Our bench chiller needs a front panel that covers its mains supply and holds the keypad. Measure x back from the chassis front, y left from the middle, z up from the floor's underside.

- Chassis: 190 mm wide over its covers; upright to z 272, then sloping back at 41° to x 65.5; roof at z 340.
- Fixing: the wall has keyholes at y ±79, z 24, 139 and 249 for 2.9 mm shoulder screws. The one at y 79, z 24 is a plain hole.
- Supply: its screw heads stand 10.4 mm ahead of the wall at y −64 and 34.
- Keypad, centred 46 mm up the slope: overlay 146 × 73 mm, corners 12, over a 135 × 62 × 1.6 mm key unit. Four keys at y 47, 17, −13 and −43, 26 mm up, take 5 N each. The key unit's socket points inwards at y 59, 45 mm up.
- Display: visible area 76 × 16 mm, 61 mm up; its face stands 3 mm off the slope.

It comes off for service. Plan for 2,000 a year.

A bowed front with a recessed, sloping keypad cannot be folded, so I mould it. The supply behind it calls for a flame-retardant grade: ABS V0, with 3 mm walls.

The front stands 9.5 mm off the chassis at its edges and bows out by another 9 mm. Inside, that leaves 11.1 mm at y −64, where the screw heads need 10.4 mm; a flat front would leave 6.5 mm.

The mould opens straight forwards, but the slope's face points 49° away from that direction. The keypad recess therefore has walls flared by 52°, which leaves 3° of draft on the lower one. A deeper pocket takes the key unit, so that the overlay lies flat across it and the ledge around it. Three ribs between the keys rest on the chassis and take the finger's push.

Six bosses of 6.4 mm are cored 8.8 mm deep for the 2.9 mm screws. About 3.4 mm of plastic remains in front of each hole.

The model, in CadQuery:

```python
"""Bezel. z = 0 lies 6 mm below the floor's underside. On the slope, u runs to the right from the middle and v runs up."""

import math
import cadquery as cq

LENGTH, HALF, BOTTOM, TOP = 254, 95, 6, 346
SLOPE_DEG, KNEE_Z, BROW_X = 41, 278, 65.5
SIN, COS = math.sin(math.radians(SLOPE_DEG)), math.cos(math.radians(SLOPE_DEG))
BROW_Z = KNEE_Z + BROW_X * SIN / COS
SLOPE = cq.Plane((0, 0, KNEE_Z), (0, -1, 0), (-SIN, 0, COS))
BEZEL_T, BEZEL_BOW, BEZEL_R, BEZEL_WALL, BEZEL_DRAFT = 9.5, 9, 4, 3, 3
PAD_V = 46
PAD_W = 146
PAD_H = 73
PAD_R = 12
RECESS = 1.3
RECESS_DEG = 52
PAD_N = BEZEL_T - RECESS
WINDOW_V, WINDOW_W, WINDOW_H = 61, 76, 16
KEY_PITCH = 30
KEYS = [(-47 + KEY_PITCH * k, 26) for k in range(4)]
KEY_BOARD = (135, 62, 7)
KEY_BOARD_T = 0.8
KEY_H = 0.8
KEY_RIB_Z = 297
KEY_PLUG = (-59, 45)
PANE_T = KEY_H
KEY_N = PAD_N - PANE_T - KEY_BOARD_T
OPENINGS = [((0, WINDOW_V), WINDOW_W + 1, WINDOW_H + 1), (KEY_PLUG, 10, 14)]
BEZEL_BOSSES = [(y, z) for y in (79, -79) for z in (30, 145, 255)]  # the first is screwed fast, the others hang in keyholes


def above(plane):
    """All that lies on the side of the plane its normal points to."""
    return cq.Workplane(plane).rect(1000, 1000).extrude(1000)


def case_room(reach=60):
    """All that lies behind the bezel's rim."""
    return (
        cq.Workplane("XZ")
        .polyline([(0, -reach), (LENGTH, -reach), (LENGTH, TOP + reach), (BROW_X - 0.5, TOP + reach),
                   (BROW_X - 0.5, BROW_Z - 0.5 * SIN / COS), (0, KNEE_Z)])
        .close()
        .extrude(HALF + reach, both=True)
    )


def bezel_body(inset):
    """The bezel's bowed outer form, or the same form inset from it; it runs on behind the rim."""
    lean, half, face = math.tan(math.radians(BEZEL_DRAFT)), HALF - inset, BEZEL_T - inset
    slope_form = (
        cq.Workplane(cq.Plane(SLOPE.origin, (0, 1, 0), SLOPE.yDir))
        .polyline([(half + TOP * lean, -TOP), (half - lean * face, face),
                   (lean * face - half, face), (-half - TOP * lean, -TOP)])
        .close()
        .extrude(TOP, both=True)
    )
    body = (
        cq.Workplane("XY")
        .moveTo(-face, lean * face - half)
        .threePointArc((-face - BEZEL_BOW, 0), (-face, half - lean * face))
        .lineTo(80, half + 80 * lean)
        .lineTo(80, -half - 80 * lean)
        .close()
        .extrude(TOP + 30)
        .intersect(slope_form)
        .intersect(above(cq.Plane((0, 0, BOTTOM + inset), (0, 1, 0), (lean, 0, 1))))
    )
    shown = cq.selectors.TypeSelector("CYLINDER") + cq.selectors.DirectionSelector(SLOPE.zDir)
    return body.faces(shown).edges().filter(lambda e: e.Center().x < BROW_X).fillet(BEZEL_R - inset)


def rounded(w, h, r):
    """A rectangle with rounded corners."""
    return cq.Sketch().rect(w, h).vertices().fillet(r)


part = bezel_body(0).cut(bezel_body(BEZEL_WALL))

# ribs between the keys bear on the chassis
rib_top = above(cq.Plane(SLOPE.toWorldCoords((0, 0, KEY_N - BEZEL_WALL + 0.5)), SLOPE.xDir, SLOPE.zDir))
flare = 32 * math.tan(math.radians(0.75))
for u, _ in KEYS[:-1]:
    rib = (
        cq.Workplane("YZ", origin=(32, -u - KEY_PITCH / 2, KEY_RIB_Z))
        .rect(1.2, 12)
        .workplane(offset=-32)
        .rect(1.2 + 2 * flare, 12 + 2 * flare)
        .loft(ruled=True)
    )
    part = part.union(rib.cut(rib_top))

for under, more, cutting in ((BEZEL_WALL, 2, False), (0, 0.3, True)):  # the overlay's recess
    for (w, h, r), level, depth in (((PAD_W, PAD_H, PAD_R), PAD_N, RECESS), (KEY_BOARD, KEY_N, PAD_N - KEY_N)):
        rise = depth + 0.5
        wide = more + rise * math.tan(math.radians(RECESS_DEG))
        pad = (
            cq.Workplane(SLOPE)
            .workplane(offset=level - under)
            .center(0, PAD_V)
            .placeSketch(
                rounded(w + 2 * more, h + 2 * more, r + more),
                rounded(w + 2 * wide, h + 2 * wide, r + wide).moved(cq.Location(cq.Vector(0, 0, rise))),
            )
            .loft(ruled=True)
        )
        part = part.cut(pad) if cutting else part.union(pad)

for at, w, h in OPENINGS:
    part = part.cut(cq.Workplane(SLOPE).workplane(offset=KEY_N).center(*at).rect(w, h).extrude(-BEZEL_WALL))

for y, z in BEZEL_BOSSES:  # screw bosses
    foot, way = cq.Vector(0, y, z), cq.Vector(-1, 0, 0)
    boss = cq.Solid.makeCone(3.2, 3.2 + 10.5 * math.tan(math.radians(1)), 10.5, foot, way)
    bore = cq.Solid.makeCone(1.18, 1.08, 8.8, foot, way)
    part = part.union(cq.Workplane(obj=boss)).cut(cq.Workplane(obj=bore))

part = part.cut(case_room())
part = part.intersect(above(cq.Plane((BROW_X, 0, TOP - 0.5), (0, 1, 0), (0.1, 0, -1))))

result = part
```
